Three small motors stick out behind a welding robot's elbow, where spatter and grinding dust fly. They need a cover that comes off for service. The datum is the centre of their mounting plate's rear face.

- Plate: 160 mm high, 148 mm wide, corners of 28 mm radius.
- Motors reach 110 mm back.
- Three pillars end 118 mm back, with M5 threads: two 50 mm up and 48 mm to either side, one 66 mm down on the centre line.
- Two cables, 16 and 10 mm thick, leave through the rear, 9 mm up and 39 mm to the left. A split frame, 72 mm high and 44 mm wide, grips them. It needs a 36 mm hole and two M5 threads 58 mm apart, one above the other.
- Three thin leads leave through the left side beside the plate, 2 mm up, in a slotted rubber 22 mm wide.
- A blanking plug for a 32 mm hole sits in the left side, 7 mm down and 54 mm back.
- All plugs are connected before the cover goes on. It waits on the two rear cables, whose plugs, 22 mm thick on the 16 mm cable and 16 mm on the other, must pass the 36 mm hole.
- 200 a year.

A deep box with thick spots for threads suits a sand casting, and 200 a year pays for a pattern but not for a die. I use A356 with 4 mm walls and 1.1° of draft.

The cover is 128 mm deep. Inside, 124 mm is free, so the motors clear the rear wall by 14 mm. Three inner bosses, 10 mm long with the wall, land on the pillars, and the screws pull on these rather than bending the wall. The rim follows the plate's outline and is milled flat. Sand casting alone leaves the bosses' depth below the rim uncertain by about 1 mm: too shallow, and the rim gapes to the dust; too deep, and the screws do bend the wall. So each boss is cast 2 mm longer, and milled off to 118 mm below the rim in the same clamping. The bosses are only 12 mm across at their ends: a cut 13 mm wide clears them, and stays 1 mm off the wall beside the lowest.

The rear wall is too thin for M5 threads, so a pad behind the cable frame is 10 mm thick, which still leaves the motors 8 mm. Milling its outer face leaves 8 mm of thread. The side leads get a notch 22 mm wide and 23 mm deep, open at the rim. The cover can therefore slide over side leads that are already plugged in. The rear cables are threaded through their hole first, one after the other: the second plug beside the first cable takes 32 of the 36 mm. A slightly raised panel on that side surrounds the notch, and also holds a 32 mm hole for a blanking plug.

The model, in FreeCAD:

```python
"""Motor cover. X points forward, Y up and Z to the right, seen from behind; the centre of the plate's rear face is at (-2, 192, 0)."""

import math
import FreeCAD as App
import Part
from FreeCAD import Vector

CLEAR = {5: 5.5}
DRAFT = 1.5
ENTRY = (72, 44, 6)
ENTRY_HOLE = 36
ENTRY_SPAN = 58
ELBOW_HALF = 74
ELBOW_REAR = 10
MOTOR_PLATE, MOTOR_PLATE_T, MOTOR_PLATE_AT = (160, 2 * ELBOW_HALF, 28), 12, (192, 0)
MOTOR_FACE = ELBOW_REAR - MOTOR_PLATE_T
PILLARS = [(242, 48), (242, -48), (126, 0)]
JUNCTION_AT = (201, -47)
COVER_DEPTH, COVER_WALL, COVER_EDGE, COVER_BOSS = 128, 4, 12, 10
COVER_BOSS_D, BOSS_STOCK = 12, 2  # the bosses' ends are milled in one clamping with the rim
COVER_ENTRY, COVER_GROMMET, GROMMET_HOLE = (JUNCTION_AT[0], -39), (-56, 185), 32
COVER_PANEL, COVER_PANEL_RISE = (100, 76), 1.5  # on the left side, from the rim
NOTCH_AT = (MOTOR_FACE - 12, 194)
NOTCH = 22
COVER_END = MOTOR_FACE - COVER_DEPTH
FORWARD = Vector(1, 0, 0)


def tan(a):
    return math.tan(math.radians(a))


def outline(level, spot, size, inset=0):
    """A rectangle (length, width, corner radius) in XY, at z = level."""
    r = size[2] - inset
    dx, dy = size[0] / 2 - size[2], size[1] / 2 - size[2]
    arcs = []
    for k, (sx, sy) in enumerate([(1, 1), (-1, 1), (-1, -1), (1, -1)]):
        centre = Vector(spot[0] + sx * dx, spot[1] + sy * dy, level)
        circle = Part.Circle(centre, Vector(0, 0, 1), r)
        arcs.append(Part.Arc(circle, k * math.pi / 2, (k + 1) * math.pi / 2))
    edges = []
    for arc, after in zip(arcs, arcs[1:] + arcs[:1]):
        edges += [arc.toShape(), Part.LineSegment(arc.EndPoint, after.StartPoint).toShape()]
    return Part.Wire(edges)


def pad(level, spot, size, height, taper=0):
    """A rectangle (length, width, corner radius) at x = level, extruded along X."""
    ends = [outline(level, spot, size), outline(level + height, spot, size, abs(height) * tan(taper))]
    solid = Part.makeLoft(ends, True, True)
    # x, y, z become Y, Z, X
    solid.Placement = App.Placement(Vector(0, 0, 0), App.Rotation(Vector(1, 1, 1), 120))
    return solid


def boss(level, spot, d, height):
    return Part.makeCylinder(d / 2, height, Vector(level, *spot), FORWARD)


def cast_boss(level, spot, d, height):
    """A drafted boss, d across at its end."""
    return Part.makeCone(d / 2 + height * tan(DRAFT), d / 2, height, Vector(level, *spot), FORWARD)


def round_end(solid, level, radius):
    """Fillets the edges of the end face at x = level."""
    return solid.makeFillet(radius, [e for e in solid.Edges if abs(e.CenterOfMass.x - level) < 0.01])


def motor_cover_skin():
    skin = pad(MOTOR_FACE + 2, MOTOR_PLATE_AT, MOTOR_PLATE, -(COVER_DEPTH + 2), 1.1)
    skin = round_end(skin, COVER_END, COVER_EDGE)
    panel_at = (COVER_GROMMET[1], 6 - ELBOW_HALF - COVER_PANEL_RISE)
    panel = pad(MOTOR_FACE + 2, panel_at, (COVER_PANEL[1], 12, 4), -COVER_PANEL[0], 1.1)
    return skin.fuse(panel).removeSplitter()


def motor_cover_room():
    inside = tuple(v - k * COVER_WALL for v, k in zip(MOTOR_PLATE, (2, 2, 1)))
    room = pad(MOTOR_FACE + 2, MOTOR_PLATE_AT, inside, -(COVER_DEPTH + 2 - COVER_WALL), 1.1)
    room = round_end(room, COVER_END + COVER_WALL, COVER_EDGE - COVER_WALL)
    for spot in PILLARS:
        room = room.cut(cast_boss(COVER_END, spot, COVER_BOSS_D, COVER_BOSS + BOSS_STOCK))
    return room.cut(pad(COVER_END, COVER_ENTRY, (ENTRY[0], ENTRY[1] + 2, 14), COVER_BOSS, DRAFT))


def motor_cover_cuts():
    # rim and bosses' ends
    length, width = MOTOR_PLATE[0] + 10, MOTOR_PLATE[1] + 10
    corner = Vector(MOTOR_FACE, MOTOR_PLATE_AT[0] - length / 2, MOTOR_PLATE_AT[1] - width / 2)
    cuts = [Part.makeBox(2.5, length, width, corner)]
    cuts += [boss(COVER_END + COVER_BOSS, spot, COVER_BOSS_D + 1, BOSS_STOCK + 0.5) for spot in PILLARS]

    # cable entry: seat and hole
    cuts.append(pad(COVER_END + 2, COVER_ENTRY, (ENTRY[0] + 4, ENTRY[1] + 4, 8), -4.5))
    cuts.append(boss(COVER_END + 1.5, COVER_ENTRY, ENTRY_HOLE, COVER_BOSS - 0.5))

    # counterbored screw holes
    for spot in PILLARS:
        cuts.append(boss(COVER_END - 0.2, spot, 10, 2.2))
        cuts.append(boss(COVER_END - 0.2, spot, CLEAR[5], COVER_BOSS + 0.2))

    # threads for the entry's screws
    for side in (1, -1):
        spot = (COVER_ENTRY[0] + side * ENTRY_SPAN / 2, COVER_ENTRY[1])
        cuts.append(boss(COVER_END + 1.8, spot, 5, COVER_BOSS - 1.8))

    # grommet hole and notch in the left side
    level = 10 - ELBOW_HALF
    height = 10 + COVER_PANEL_RISE + 0.5
    cuts.append(Part.makeCylinder(GROMMET_HOLE / 2, height, Vector(*COVER_GROMMET, level), Vector(0, 0, -1)))
    x, y = NOTCH_AT
    r = NOTCH / 2
    low, high = Vector(x, y - r, level), Vector(x, y + r, level)
    arc = Part.Arc(low, Vector(x - r, y, level), high).toShape()
    sides = Part.makePolygon([high, Vector(x + NOTCH, y + r, level), Vector(x + NOTCH, y - r, level), low])
    cuts.append(Part.Face(Part.Wire([arc] + sides.Edges)).extrude(Vector(0, 0, -height)))
    return cuts


cover = motor_cover_skin().cut(motor_cover_room())
cover = cover.cut(motor_cover_cuts()).removeSplitter()

result = cover
Part.show(result)
```
